A toy robot's steering turret swings on a 2 mm spindle and carries a 2 mm axle with 22 mm wheels centred 13 mm each side, their hubs ending at 16.4 mm; heights count from the axle. It passes through a 45 mm opening whose collar ends 1 mm below the axle and must not drop out, a cover closes it from below, held by two 2.3 x 8 mm tapping screws 15 mm ahead of and behind the spindle, and a crown gear 17.2 mm across fills the middle up to 8 mm; the gear case above bears on it 15.5 mm up, on a face 4.4 mm across, with up to 50 N, and has studs at 20 mm radius that end 14 mm up. Both wheels must touch an uneven floor, and a 0.7 mm spring leg, 14.5 mm up, which comes from a coil 30 mm to the left with 18 N mm, at 5 degrees to the axle, and ends 4.1 mm left of the spindle and 1.2 mm behind it, should hold the turret with 5 N mm in two opposite directions.

An inverted cup, 43.4 mm across, stands above the opening, its equally wide cover turns in it with 0.8 mm all round, and a 48 mm flange above the collar keeps it in. It is injection moulded in ABS and parted at the axle's level, so the axle lies in open half bores that the cover completes. Two cheeks outside the wheels carry it.

A 5 mm hub bears on the gear case, greased: 50 N on about 10 mm² is 5 MPa. Its bore is 2.15 mm and 7.3 mm long, so the turret can rock on the spindle by 0.15 / 7.3, or 1.2 degrees, and both wheels bear. The roof at 13.2 mm leaves 0.8 mm under the studs, which catch it if a hard push tilts it further.

Two lugs, 2.4 mm across and 2 mm high, stand on the roof 7 mm from the spindle. The leg meets one 23.3 mm from its coil: 18 / 23.3 = 0.77 N, times a 6.6 mm lever, gives the 5 N mm. A ramp behind each lug lifts the leg over if a child turns the turret backward.

The model, in build123d:

```python
"""Turret. It turns on the spindle and carries the toy on the end of its hub, greased. Its bore's play lets it rock by 1.2 degrees, so that both wheels bear."""

import math
from build123d import *

FRONT = -1
THIN_WALL = 1.5
RIB = 1.4
DRAFT = 1
PIN_DRAFT = 0.6
RUNNING_PLAY = 0.15
SMALL_SCREW = (2.3, 8)
TURRET_Y = -14
AXLE_Z = 11
HUB_D = 5
SHAFT_D = 2
AXLE_LENGTH = 38
RUNNING_D = SHAFT_D + RUNNING_PLAY
TURRET_D = 43.4
TURRET_TOP = 24.2
TURRET_FLANGE_D = 48
TURRET_SCREW_Y = 15
CHEEK_X = 16.6
THRUST_Z = 26.5
CROWN_MODULE = 0.6
AXLE_TEETH = 18
CROWN_PITCH_Z = AXLE_Z + CROWN_MODULE * AXLE_TEETH / 2
CROWN_Z = CROWN_PITCH_Z + 0.8
CROWN_HUB = (-3, THIN_WALL + 0.3)  # its ends, from the disc's underside
CASE_EAR_X = 30
CATCH_WIRE = 0.7
CATCH_R = 3.5
CATCH_AT = Location((CASE_EAR_X, TURRET_Y, 25.5), (0, 0, 5))
LUG_REACH, LUG_D, LUG_HEIGHT, LUG_RAMP = 23.3, 2.4, 2, 4.5  # the turret's lugs meet the leg so far from the coil


def curve(points):
    """A line through two points, an arc through three, or a spline through more."""
    return Edge.make_line(*points) if len(points) == 2 else Edge.make_three_point_arc(*points) if len(points) == 3 else Edge.make_spline(points)


def runs(outline):
    """The outline's edges, each a list of points."""
    out = []
    for p in [*outline, outline[0]]:
        if out:
            out[-1] += p if isinstance(p, list) else [p]
        if not isinstance(p, list):
            out.append([p])
    return out[:-1]


def drawn(outline, plane=Plane.XZ):
    """The face inside an outline."""
    edges = [[plane.from_local_coords(p) for p in run] for run in runs(outline)]
    return Face(Wire([curve(e) for e in edges]))


def turned(profile, side, origin=(0, 0, 0), way=(0, 0, 1)):
    """A (radius, height) profile turned about an axis; its seam lies away from the given side."""
    plane = Plane(origin, (0, -side, 0), Vector(0, -side, 0).cross(Vector(way)))
    return Solid.revolve(drawn(profile, plane), 360, Axis(origin, way))


def pilot_d(screw):
    return round(0.8 * screw[0], 1)


def boss_d(screw):
    return round(2.1 * screw[0], 1)


def pillar(at, z0, z1, d, draft=PIN_DRAFT):
    """A round boss or bore along z: d across at z0, and widening by the draft toward z1."""
    plane, length = Plane((*at, z0), (1, 0, 0), (0, 0, z1 - z0)), abs(z1 - z0)
    return Solid.make_cone(d / 2, d / 2 + length * math.tan(math.radians(draft)), length, plane) if draft else Solid.make_cylinder(d / 2, length, plane)


def upright_pilot(at, mouth, floor, screw):
    return pillar(at, mouth, floor, pilot_d(screw) + 0.1, -PIN_DRAFT)


def catch_point(x, y):
    """A point given from the catch spring's coil, whose leg runs along -x, in plan."""
    return tuple((CATCH_AT * Pos(x, y)).position)[:2]


def turret_cup(height, wall):
    """What turret and cover share: a cup from the axle's level, with two cheeks that bear the axle."""
    way, inside = math.copysign(1, height), abs(height) - wall
    with BuildPart() as cup:
        with BuildSketch():
            Circle(TURRET_D / 2)
        extrude(amount=abs(height), dir=(0, 0, way), taper=DRAFT)
        with BuildPart(mode=Mode.SUBTRACT):
            with BuildSketch():
                Circle(TURRET_D / 2 - THIN_WALL)
            extrude(amount=inside, dir=(0, 0, way), taper=DRAFT)
            with BuildSketch():
                with GridLocations(2 * CHEEK_X + 6.2, 0, 2, 1):
                    Rectangle(6, RUNNING_D + 2)
            extrude(amount=inside, dir=(0, 0, way), taper=-PIN_DRAFT, mode=Mode.SUBTRACT)
        Cylinder(RUNNING_D / 2, AXLE_LENGTH + 0.4, rotation=(0, 90, 0), mode=Mode.SUBTRACT)
    return cup.part


def turret_lug():
    """A peg that meets the catch spring's leg while the wheels point straight; a ramp on its back lifts the leg if the turret is turned the wrong way."""
    x, y = catch_point(-LUG_REACH, CATCH_R + (CATCH_WIRE + LUG_D) / 2)
    at, roof = Vector(x, y - TURRET_Y), TURRET_TOP - AXLE_Z
    back = at.normalized().rotate(Axis.Z, 110)
    with BuildPart() as lug:
        with BuildSketch(Plane(at + Vector(0, 0, roof), back, back.cross(Vector(0, 0, 1)))):
            Polygon((0, 0), (LUG_RAMP, 0), (LUG_D / 2, LUG_HEIGHT), (0, LUG_HEIGHT), align=None)
        extrude(amount=LUG_D / 2 - 0.2, both=True)
        add(pillar((at.X, at.Y), roof, roof + LUG_HEIGHT, LUG_D, 0))
    return lug.part


def bore(d, z0, z1):
    """The hub's bore, with a lead-in at each end."""
    return turned([(0, z0), (d / 2 + 0.2, z0), (d / 2, z0 + 0.3), (d / 2, z1 - 0.3), (d / 2 + 0.2, z1), (0, z1)], FRONT)


top, hub = TURRET_TOP - AXLE_Z, (CROWN_Z + CROWN_HUB[1] + RUNNING_PLAY - AXLE_Z, THRUST_Z - 0.02 - AXLE_Z)
with BuildPart() as turret:
    add(turret_cup(top, THIN_WALL))
    with BuildSketch():
        Circle(TURRET_FLANGE_D / 2)
        Circle(TURRET_D / 2 - 0.5, mode=Mode.SUBTRACT)
    extrude(amount=RIB)
    add([pillar((0, 0), end, top - 1, HUB_D, DRAFT) for end in hub])
    add(bore(RUNNING_D, *hub), mode=Mode.SUBTRACT)
    lug = turret_lug()
    add([lug, lug.rotate(Axis.Z, 180)])
    for y in (-TURRET_SCREW_Y, TURRET_SCREW_Y):
        add(pillar((0, y), -1, top - 1, boss_d(SMALL_SCREW)))
        add(upright_pilot((0, y), -1, top - THIN_WALL - 1, SMALL_SCREW), mode=Mode.SUBTRACT)

result = turret.part
```
